- A hand prosthesis's rigid plate rests on the back of the hand all day. This part lies between plate and skin.
- Datum: x toward the thumb, y toward the wrist; depth counts down from the crown of the plate's underside, which is arched across the hand at R250.
- Three studs hold it at (-7, 20), (7, 20) and (0, 63): necks 2.6 mm, heads 3.8 mm, starting 2 mm deep.
- Two pivots at (7.5, -1.3) and (-9.3, 2.2) reach 3.6 mm deep, with nuts 11.2 mm over their corners. They must not touch skin.
- A stiff layer stands 0.8 mm below the crown between x = ±15, y -7 to 59.
- A strap 1.6 mm thick and 28 mm wide leaves at y = 56, from x = 13 outward.
- A seam through 12 holes in the plate, from (18.6, 66.2) to (20.5, 38.8), sews on that strap and this part.
- The other strap hangs on a pin between two horns of the plate. They take up x -21.1 to -15.9, y 40.2 to 66.8, down to 5.8 mm deep.
- Room: x -27 to 28, y -8 to 76, 6 mm deep.
- Strap pull about 50 N. Sweat, washing. 200 a year.

Silicone suits long skin contact and washes clean. It is pressed in a shut mould that opens straight up, so every pocket faces up or down.

The pad is 3 mm thick and follows the plate's arch. At the front it ramps down to 4.8 mm below the crown, because the pivots reach 3.6 mm: tapered pockets take them, with about 1 mm of silicone left beneath. The pockets break out through the pad's front edge. A floor that ended there, 3.3 mm ahead of each pivot's centre, would leave the nuts, 5.6 mm in radius, standing out 2.3 mm over bare skin. So the floor runs 2.7 mm further forward, to 6 mm from each centre, as a bare lip 1 mm thick. Shallow recesses take the stiff layer and the strap, so neither makes a ridge on the hand.

Seventeen square holes of 6.7 mm at 8 mm pitch let the pad give. The grid skips places close to the studs. Each stud hole is 2.6 mm and stretches over the 3.8 mm head, which then sits in its own room, clear of the skin. The skin-side rim is rounded at 0.8 mm where the pad is 3 mm thick. The deeper front would press a square edge into the skin, so its rim is rounded too, at 0.5 mm, which leaves half the lips' thickness at their edge.

The part in CadQuery (millimetres):

```python
"""Liner. The silicone pad on the back of the hand, under the pivots. Z points up: the crown of the plate's underside, from which depth is counted, lies at z = 51.7."""

import math
import cadquery as cq

EYE_BLEND = 2.1
CORNER_R = 0.8
TAB = 2.5
FLANGE = 0.8
LOBE_R = 5.6
NUT = 1.6
NUT_CORNER_R = 5.6
NUT_PAST = 0.3
STRAP = 1.6
STRAP_PLAY = 0.5
BRACKET_TOP = 58
INDEX_AT, MIDDLE_AT = (7.5, -1.3, -2.3), (-9.3, 2.2, -13.8)  # x, y, swivel
TAB_Z = BRACKET_TOP - TAB
PLATE_UNDER = 51.7
UNDER_ARCH = 250
PLATE_STOP = [(-15.6, 9, 4), (-18.6, -0.2, 1)]  # a corner of the plate's front edge
PLATE_FRONT = -6.4
PLATE = [(-21.6, 68.6, 4), (-23.4, 39.6, 1.5), (-15, 38.6, 1), *PLATE_STOP, (-3, -3.4, 3), (2.5, PLATE_FRONT, 3), (13.5, PLATE_FRONT, 3), (17.8, -4.6, 3), (15, 35.4, 5), (24, 36.4, 1.5), (22, 68.6, 3)]
CARBON, CARBON_RIM, LAND_Z = 2.5, 1.4, 53.4  # the stiff layer, let into the plate from below
CARBON_PLAN = [(-13, 58.5), (-13, 49.5), (-5, 49.5), (-5, 42), (-13, 20, 6), (-13, -12), (13.2, -12), (13.2, 20, 6), (5, 42), (5, 49.5), (12, 49.5), (12, 58.5)]  # its cross bar reaches both straps
SWIVEL_STACK = TAB_Z - LAND_Z + CARBON + NUT + NUT_PAST
LINER_THICK, LINER_PLAY = 3, 0.3
LINER_STUDS = [(-7, 20), (7, 20), (0, 63)]
STUD_D = 2.6
STUD_LENGTH = 3.7
STUD_HEAD_D = 3.8
LINER = [(-15.4, 69.4, 1), (-15.4, 40, 1), (-23.7, 40, 1), (-24.2, 35.5, 2), (-14.9, 35, 1), (-15.3, 9, 4), (-17.4, 0.4, 1), (-3, -3.2, 3), (1, -5, 3), (19.3, -5, 4), (17.3, 28.5, 5), (25.3, 34, 4), (23.2, 72.4, 3)]
CELL, CELL_PITCH, CELLS, CELLS_AT = 6.7, 8, (3, 7), (-1, 37)  # holes that let the liner give
PIVOT_ROOM_Z, PIVOT_ROOM_DRAFT = TAB_Z - SWIVEL_STACK - FLANGE - LINER_PLAY, 5  # the floor of the liner's pockets for the swivels
CUSHION_Z, CUSHION_RAMPS, CUSHION_INSET = PIVOT_ROOM_Z - 1, ((13, 20), (9, 17)), 0.4  # under them the liner thickens, to keep them off the skin; it ramps up between these x and these y
LIP_R, LIP_PLAY = NUT_CORNER_R + 0.4, 0.2  # the pockets' floor runs on past the pad's front edge, so far from each pivot's centre; the pockets are so much wider, which leaves these lips bare
CUSHION_R = 0.5  # the round of the deeper front's rim
STRAP_END_X, STRAP_Y, STRAP_WIDE = 13, 56, 28


def outline(corners, plane="XY"):
    """The closed wire through a list of corners, ready to extrude."""
    shape = cq.Workplane(plane)
    wire = cq.Wire.makePolygon([shape.plane.toWorldCoords(c[:2]) for c in corners], close=True)
    for x, y, radius in [c for c in corners if len(c) > 2]:
        corner = shape.plane.toWorldCoords((x, y))
        nearest = min(wire.Vertices(), key=lambda v: (v.Center() - corner).Length)
        wire = wire.fillet2D(radius, [nearest])
    return shape.newObject([wire]).toPending()


def blended(plan, radius=EYE_BLEND):
    """The plan with its hollow corners blended and its sharp ones rounded."""
    return plan.offset2D(radius).offset2D(-radius - CORNER_R).offset2D(CORNER_R)


def arch_z(x, crown, radius):
    return crown - radius + math.sqrt(radius**2 - x**2)


def vault(crown, radius):
    """All that lies under an arch across the hand."""
    rise = arch_z(45, crown, radius)
    return (
        cq.Workplane("XZ")
        .moveTo(-45, rise)
        .threePointArc((0, crown), (45, rise))
        .lineTo(45, 20)
        .lineTo(-45, 20)
        .close()
        .extrude(100, both=True)
    )


def under(drop=0.0):
    return vault(PLATE_UNDER - drop, UNDER_ARCH - drop)


def layer(plan, top, bottom):
    """A plan's share of what lies between two depths under the plate."""
    return plan.extrude(60).intersect(under(top)).cut(under(bottom))


SWIVELS = [INDEX_AT[:2], MIDDLE_AT[:2]]


def carbon_outline():
    """It stays inside the plate's rim, but for a lobe round each swivel bush."""
    plan = (
        outline(PLATE)
        .offset2D(-CARBON_RIM)
        .extrude(-1)
        .intersect(outline(CARBON_PLAN).extrude(-1))
        .union(cq.Workplane().pushPoints(SWIVELS).circle(LOBE_R).extrude(-1))
    )
    return blended(plan.faces(">Z").wires().toPending())


def land():
    """The plan of the recess for the carbon layer."""
    return carbon_outline().offset2D(LINER_PLAY)


def button_rooms():
    """The rooms for the heads of the liner's studs, open toward the skin."""
    return (
        cq.Workplane(origin=(0, 0, LAND_Z - STUD_LENGTH))
        .pushPoints(LINER_STUDS)
        .circle(STUD_HEAD_D / 2 + 0.2)
        .extrude(-LINER_THICK)
    )


def pivot_rooms():
    """The liner's pockets for the swivels' nuts and pivots, open toward the plate."""
    radius, height = LIP_R + LIP_PLAY, TAB_Z - PIVOT_ROOM_Z
    room = cq.Solid.makeCone(radius, radius + height * math.tan(math.radians(PIVOT_ROOM_DRAFT)), height)
    return (
        cq.Workplane(origin=(0, 0, PIVOT_ROOM_Z))
        .pushPoints(SWIVELS)
        .eachpoint(lambda loc: room.moved(loc), True)
    )


def liner_blank():
    """The liner's skin side, solid up to the arch of the plate. Its front ramps down to a cushion under the swivels."""
    rear = PLATE_UNDER - LINER_THICK + LINER_PLAY
    cushion = (
        outline(LINER)
        .extrude(-1)
        .union(cq.Workplane().pushPoints(SWIVELS).circle(LIP_R + CUSHION_INSET).extrude(-1))  # the lips; the pockets cut them down to their floor
        .faces(">Z")
        .wires()
        .toPending()
        .offset2D(-CUSHION_INSET)
        .extrude(60, combine=False)
    )
    for plane, (foot, head) in zip(("XZ", "YZ"), CUSHION_RAMPS):
        ramp = outline([(-30, CUSHION_Z), (foot, CUSHION_Z, 10), (head, rear), (head, 60), (-30, 60)], plane)
        cushion = cushion.intersect(ramp.extrude(30, both=True))
    flanks = cushion.faces().filter(lambda f: abs(f.normalAt().z) < 1e-3).sort(lambda f: f.Center().y)[:-1]  # the last is its rear end, inside the pad
    cushion = flanks.edges().filter(lambda e: e.Center().z < rear).fillet(CUSHION_R)
    blank = layer(outline(LINER), 0, LINER_THICK).faces("<Z").edges().fillet(CORNER_R)
    return blank.union(cushion.intersect(under(1)))


near, half = STRAP_END_X - 1.5, STRAP_WIDE / 2 + STRAP_PLAY
recess = land().extrude(5, combine=False).union(outline(CARBON_PLAN).extrude(5))
strap_room = layer(outline([(near, STRAP_Y - half), (30, STRAP_Y - half), (30, STRAP_Y + half), (near, STRAP_Y + half)]), -1, STRAP)

cells = [
    (CELLS_AT[0] + CELL_PITCH * (i - (CELLS[0] - 1) / 2), CELLS_AT[1] + CELL_PITCH * (j - (CELLS[1] - 1) / 2))
    for i in range(CELLS[0])
    for j in range(CELLS[1])
]
cells = [cell for cell in cells if min(math.dist(cell, stud) for stud in LINER_STUDS) > CELL]
cell_plan = cq.Sketch().rect(CELL, CELL).vertices().fillet(2)

liner = (
    liner_blank()
    .cut(recess.translate((0, 0, LAND_Z - CARBON)))
    .cut(strap_room)
    .cut(pivot_rooms())
    .cut(cq.Workplane().pushPoints(cells).placeSketch(cell_plan).extrude(60))
    .cut(cq.Workplane().pushPoints(LINER_STUDS).circle(STUD_D / 2).extrude(60))
    .cut(button_rooms())
)

result = liner
```
